The turntable of a welding positioner carries 350 A, and the steel hub under it must stay free of current. A separator is needed between the two, 400 a year. Datum: the hub's top face, z up.

- Hub: 200 across, with a grease nipple in its middle, 9 across flats and 11 high.
- Table: underside at z 8, centre bore 125. The separator centres the table on the hub.
- Six M10 screws, evenly spaced on a 170 circle from 0°, each sprung to 3.2 kN, clamp table to hub.
- Two 16 mm dowels on the same circle, at 30° and 210°, drive the table and must not load the separator.
- The table may stand vertical with 200 kg centred 262 above its underside.
- The table gets hot, and metal dust settles round the joint.

The disc must insulate while it is squeezed hard and warm for years, so it is phenolic laminate, turned on both sides to keep the table true.

Between hub and table it is 8 mm thick. The screws press with 6 × 3.2 = 19 kN on about 180 cm², or 1.1 MPa, so creep stays small. With the table vertical, the load tips it with 200 × 9.81 × 0.262 = 514 N m. That takes 4 × 514 / (6 × 0.17) = 2.0 kN off the worst screw, and the joint stays closed.

A rim 210 across reaches 3 mm down round the hub. It centres the disc there and lengthens the way that dust must bridge. A spigot of 124.9 stands 3 mm up into the table's bore.

The screws pass through 11 mm holes and the dowels through 16.5, so the dowels touch nothing here. The middle is open, 44 across, and clears the nipple.

The part in CadQuery (millimetres):

```python
"""Table insulator. z = 0 lies 17 below the hub's top face."""

import cadquery as cq

LEAD_IN = 0.6
CLEARANCE = {10: 11}

HUB_D = 200
HUB_TOP = 17
TABLE_UNDER = 25
TABLE_BORE = 125
TABLE_PCD = 170
TABLE_PIN = 16  # two dowels in the hub drive the table, through phenolic cups

RIM_R = 210 / 2
SPIGOT_R = (TABLE_BORE - 0.1) / 2
RECESS_R = (HUB_D + 0.2) / 2
BORE_R = 44 / 2
BOTTOM = HUB_TOP - 3
TOP = TABLE_UNDER + 3

# Outside contour, then the bore backward, with a chamfer on every outside corner.
half_section = [
    (RIM_R - LEAD_IN, BOTTOM),
    (RIM_R, BOTTOM + LEAD_IN),
    (RIM_R, TABLE_UNDER - LEAD_IN),
    (RIM_R - LEAD_IN, TABLE_UNDER),
    (SPIGOT_R, TABLE_UNDER),
    (SPIGOT_R, TOP - LEAD_IN),
    (SPIGOT_R - LEAD_IN, TOP),
    (BORE_R + LEAD_IN, TOP),
    (BORE_R, TOP - LEAD_IN),
    (BORE_R, HUB_TOP + LEAD_IN),
    (BORE_R + LEAD_IN, HUB_TOP),
    (RECESS_R, HUB_TOP),
    (RECESS_R, BOTTOM + LEAD_IN),
    (RECESS_R + LEAD_IN, BOTTOM),
]

table_face = cq.Workplane("XY", origin=(0, 0, TABLE_UNDER))

result = (
    cq.Workplane("XZ")
    .polyline(half_section)
    .close()
    .revolve(360, (0, 0, 0), (0, 1, 0))
    .copyWorkplane(table_face)
    .polarArray(TABLE_PCD / 2, 0, 360, 6)
    .hole(CLEARANCE[10])
    .copyWorkplane(table_face)
    .polarArray(TABLE_PCD / 2, 30, 360, 2)
    .hole(TABLE_PIN + 0.5)
)
```
